A gantry robot stands on two hollow pillars, and this piece joins the bottom of a pillar to a floor plate already anchored in the hall. The pillar shaft is a regular octagon, 450 mm across flats with a 9.5 mm wall, centred on the piece with its flats square to the floor plate's sides. Measured from the same centre, the floor plate has eight M20 threads at (±220, ±155) and (±155, ±220) mm, and anchors with 37 mm washers on lines 345 mm out. When the robot hits its end stop, the foot sees 56 kNm of overturning and 16 kN of weight; 200 are needed a year, for indoor use.

The moment has to pass from the shaft wall to the eight screws, so the plate works in bending between them. The screw pairs lie outside the octagon's diagonal flats, 40 mm from the face, which leaves space for a washer and the weld. A 560 mm square covers them and stays 46 mm clear of the anchor washers.

Tilting about one edge, the worst screw pulls about 28 kN. Two of them at 40 mm, on the 186 mm wide flat, bend 50.8 mm plate to 28 MPa. Strength would allow less; the thickness buys stiffness, which grows with its cube, under a tall pillar.

S355 plate is flame cut, its edges are dressed by 0.5 mm, and the screw holes are drilled to 22 mm. It welds directly to the shaft. A 120 mm hole opens the shaft from below.

CAD program (CadQuery, mm):

```python
"""Foot plate."""

import cadquery as cq


def both(size, about=0):
    return about - size, about + size


def spots(xs, ys):
    """A grid of screw seats."""
    return [(x, y) for x in xs for y in ys]


CLEARANCE = {3: 3.4, 4: 4.5, 5: 5.5, 6: 6.6, 8: 9, 10: 11, 12: 13.5, 16: 17.5, 20: 22}
BURNT_EASE = 0.5
FOOT_SIDE, FOOT_T, FOOT_BOLT_NEAR, FOOT_BOLT_FAR = 560, 50.8, 155, 220
COLUMN_VENT = 120
FOOT_BOLTS = spots(both(FOOT_BOLT_FAR), both(FOOT_BOLT_NEAR)) + spots(both(FOOT_BOLT_NEAR), both(FOOT_BOLT_FAR))


def ease_rim(plate, size):
    """Breaks the outline's edges on both faces."""
    return plate.faces("<Z or >Z").edges().chamfer(size)


plate = (
    cq.Workplane("XY")
    .box(FOOT_SIDE, FOOT_SIDE, FOOT_T, centered=(True, True, False))
    .edges("|Z")
    .fillet(8)
)
plate = ease_rim(plate, BURNT_EASE)

result = (
    plate.faces(">Z")
    .workplane(origin=(0, 0, FOOT_T))
    .hole(COLUMN_VENT)
    .faces(">Z")
    .workplane(origin=(0, 0, FOOT_T))
    .pushPoints(FOOT_BOLTS)
    .hole(CLEARANCE[20])
)
```
